Two identical pieces, set back to back and welded together, form the four-footed base of a jack stand. We need 80,000 a year. Measured from the floor and the stand's centre, they hold a steel sleeve 36.7 mm deep front to back, reaching 29.5 mm to one side and 22 mm to the other. Its lower end is at 171 mm, and above 179.5 mm it widens, so the base must end below that.

The stand carries 13.35 kN, and must not tip under a 2 kN side push at 467 mm, where the load may already lean 6 mm off centre. Its plan must stay within 260 x 220 mm. A column 36 x 25.4 mm slides down through the sleeve to 11 mm off the floor, and a punch must reach it from front or back at 80 mm height. The outside needs flat places for labels of 143 x 33 and 44 x 55 mm. It lives in damp sheds on concrete floors.

Tipping needs feet at least 0.15 × 467 + 6 = 76 mm out. The face leans 22.5 degrees from the sleeve and meets the floor at 91.7 mm.

At this volume a progressive die pays, in 3.42 mm S235 sheet. The part is symmetrical, so one tool serves both sides of the stand. Each sloping edge is bent back 77 degrees at 5 mm inside radius, which makes every leg an angle section. A leg carries 13.35/4/0.85 = 3.9 kN along its length. Over the narrowest face strip, 26.7 x 3.42 mm, that is 43 MPa without counting the flange.

The flanges meet the other half from 52 mm height almost up to the top at 177 mm, giving one straight seam a side. Below, the gap between the legs is rounded R16 so that the seam does not end in a notch. The window saves weight and lets the punch in. The 37.5 mm rail under it ties the feet and takes the long label; the short one goes above the window.

The part in CadQuery (millimetres):

```python
"""Base half."""

from math import cos, radians, tan
import cadquery as cq

BASE_T, BASE_R = 3.42, 5  # 10 gauge sheet; inside bend radius
BASE_TOP = 177  # height of the inner top edge, where the collar is welded
LEAN, SPREAD, LEG_BEND = 22.5, 23, 77  # face off upright; bend lines off the face's middle; flanges off the face
FACE_HALF = 106  # from the middle to the start of the bend, on the floor
FOOT_INNER, FOOT_SLANT, FOOT_R, RAIL_UP = 72, 15, 5, 11
WINDOW_UP, WINDOW_KNEE, WINDOW_TOP = 48.5, 73, 132
WINDOW_W, WINDOW_TOP_W, WINDOW_R = 89, 42, 5
FLANGE_FOOT_Y, SEAM_FROM, FLANGE_R = 67, 52, 2  # where a flange leaves the floor; where the two halves meet
CROTCH_Y, CROTCH_R = 8, 16  # the V between the legs is rounded, so that the seam ends in no notch
COLUMN_T = 25.4
PLAY = 0.9  # a side
THROAT = COLUMN_T + 2 * PLAY
COLLAR_T = 4.76
COLLAR_W = THROAT + 2 * COLLAR_T
FACE_L = BASE_TOP / cos(radians(LEAN))
LEG_L = FACE_L / cos(radians(SPREAD))
FACE = cq.Location((0, -COLLAR_W / 2 - BASE_TOP * tan(radians(LEAN)), 0), (90 - LEAN, 0, 0))
LEG = FACE * cq.Location((FACE_HALF, 0, -BASE_R), (0, 0, SPREAD))
FLANGE = cq.Plane(LEG * cq.Location((0, 0, 0), (0, LEG_BEND, 0)) * cq.Location((0, 0, BASE_R)))


def on_flange(y, z):
    """The point of the flange's inside that lies at this depth and height."""
    x = (FLANGE.origin - cq.Vector(0, y, z)).dot(FLANGE.zDir) / FLANGE.zDir.x
    point = FLANGE.toLocalCoords(cq.Vector(x, y, z))
    return point.x, point.y


FOOT_EDGE = [(FOOT_INNER - RAIL_UP * tan(radians(FOOT_SLANT)), RAIL_UP, FOOT_R), (FOOT_INNER, 0, FOOT_R)]
FACE_EDGE = [(FACE_HALF, 0, 0), (FACE_HALF - FACE_L * tan(radians(SPREAD)), FACE_L, 0)]
WINDOW_EDGE = [(WINDOW_W / 2, WINDOW_UP, WINDOW_R), (WINDOW_W / 2, WINDOW_KNEE, WINDOW_R), (WINDOW_TOP_W / 2, WINDOW_TOP, WINDOW_R)]
FLANGE_EDGE = [(0, 0, 0), (*on_flange(-FLANGE_FOOT_Y, 0), FLANGE_R), (*on_flange(-CROTCH_Y, SEAM_FROM), CROTCH_R),
               (*on_flange(0, SEAM_FROM), 0), (*on_flange(0, BASE_TOP), FLANGE_R), (0, LEG_L, 0)]


def both_sides(half):
    """A symmetric outline from its right half."""
    return half + [(-x, y, r) for x, y, r in reversed(half)]


def rounded(corners):
    """The face inside an outline, with its corners rounded."""
    sketch = cq.Sketch().polygon([(x, y) for x, y, r in corners + corners[:1]])
    for x, y, r in corners:
        if r:
            sketch = sketch.reset().vertices(cq.selectors.NearestToPointSelector((x, y, 0))).fillet(r)
    return sketch.reset()


flange = cq.Workplane(FLANGE).placeSketch(rounded(FLANGE_EDGE)).extrude(BASE_T)
bend = (
    cq.Workplane(cq.Plane(LEG * cq.Location((0, 0, 0), (0, -90, 0))))
    .moveTo(BASE_R, 0)
    .rect(BASE_T, LEG_L, centered=False)
    .revolve(LEG_BEND, (0, 0, 0), (0, 1, 0))
)
leg = flange.union(bend)

window = cq.Workplane(cq.Plane(FACE)).placeSketch(rounded(both_sides(WINDOW_EDGE))).extrude(BASE_T)
half = (
    cq.Workplane(cq.Plane(FACE))
    .placeSketch(rounded(both_sides(FOOT_EDGE + FACE_EDGE)))
    .extrude(BASE_T)
    .cut(window)
    .union(leg)
    .union(leg.mirror("YZ"))
)

result = half
```
